A thin rod runs through a robot's forearm and turns its tool flange. This gear sits near the rod's front end and passes the drive on.

The rod is 8 mm, ground to one size all along, with no shoulder. The mating wheel has 54 teeth of module 0.8 and is 8 mm wide; its axis is 30 mm away. With the wheel's rear face as zero, a tube that turns at another speed ends at −2.5, and a bearing begins at +10. A 1.5 mm bronze washer goes on each side of the gear, and 0.5 mm of end float must remain.

Peak torque is 1.1 N m at up to 1,350 rpm, in grease, in both directions. Slip would lose the flange's position. We can hob teeth but not grind them. One per robot, 1,000 a year.

Between tube and bearing there are 12.5 mm. Less two washers and the float, that leaves a gear 9 mm wide, which overlaps the wheel by half a millimetre on each side. The 30 mm centres give 21 teeth.

The rod has no shoulder, and a keyway would cut into the 3.4 mm of metal between bore and tooth roots. I press the gear on instead. Since the rod is ground to size, the bore is ground under, to 7.98 mm. A 0.02 mm press gives about 186 MPa on the 8.4 mm of bore between the chamfers, or 211 mm², so it holds 186 × 211 × 0.12 × 4 mm = 19 N m against 1.1.

It is 42CrMo4, turned, finish hobbed and plasma nitrided, which leaves the teeth true without grinding. The bore follows last, so that it runs true to the teeth. Both its ends have a 0.3 mm chamfer to start the press.

The model, in FreeCAD:

```python
"""Rod gear. z = 0 is its rear face, 0.5 mm behind the mating wheel's rear face; z runs toward the bearing."""

import math
import FreeCAD as App
import Part
from FreeCAD import Vector


def polar(radius, angle):
    return Vector(radius * math.cos(math.radians(angle)), radius * math.sin(math.radians(angle)), 0)


PRESS_SEAT = 8.02  # a hub's bore: the ground seat that it is pressed onto
ROD = 8
TIGHT_BORE = 2 * ROD - PRESS_SEAT
BORE_CHAMFER = 0.3

MODULE = 0.8
TEETH = 21
WIDTH = 9
PRESSURE_ANGLE = math.radians(20)
BACKLASH = 0.05


def flank(module, teeth, backlash):
    """Radius and half angle of an involute tooth, from root to tip."""
    involute = lambda a: math.tan(a) - a
    pitch = module * teeth / 2
    base, root, tip = pitch * math.cos(PRESSURE_ANGLE), pitch - 1.25 * module, pitch + module
    thick = (math.pi / 2 - backlash / (2 * module)) / teeth + involute(PRESSURE_ANGLE)
    radii = [root, base, base + 0.42 * (tip - base), tip]
    return [(r, math.degrees(thick - involute(math.acos(min(base / r, 1))))) for r in radii]


def toothed_face(module, teeth, backlash):
    """The section of a spur gear, with a tooth on +x."""
    side, step, edges = flank(module, teeth, backlash), 360 / teeth, []
    for k in range(teeth):
        rising = [polar(r, k * step - a) for r, a in side]
        falling = [polar(r, k * step + a) for r, a in reversed(side)]
        next_root = polar(side[0][0], (k + 1) * step - side[0][1])
        edges += [
            Part.LineSegment(rising[0], rising[1]).toShape(),
            Part.Arc(*rising[1:]).toShape(),
            Part.LineSegment(rising[-1], falling[0]).toShape(),
            Part.Arc(*falling[:3]).toShape(),
            Part.LineSegment(falling[2], falling[3]).toShape(),
            Part.LineSegment(falling[3], next_root).toShape(),
        ]
    return Part.Face(Part.Wire(edges))


gear = toothed_face(MODULE, TEETH, BACKLASH).extrude(Vector(0, 0, WIDTH))
gear = gear.cut(Part.makeCylinder(TIGHT_BORE / 2, WIDTH))

# The bore's rims are the only closed edges
bore_rims = [e for e in gear.Edges if len(e.Vertexes) == 1]
result = gear.makeChamfer(BORE_CHAMFER, bore_rims)
Part.show(result)
```
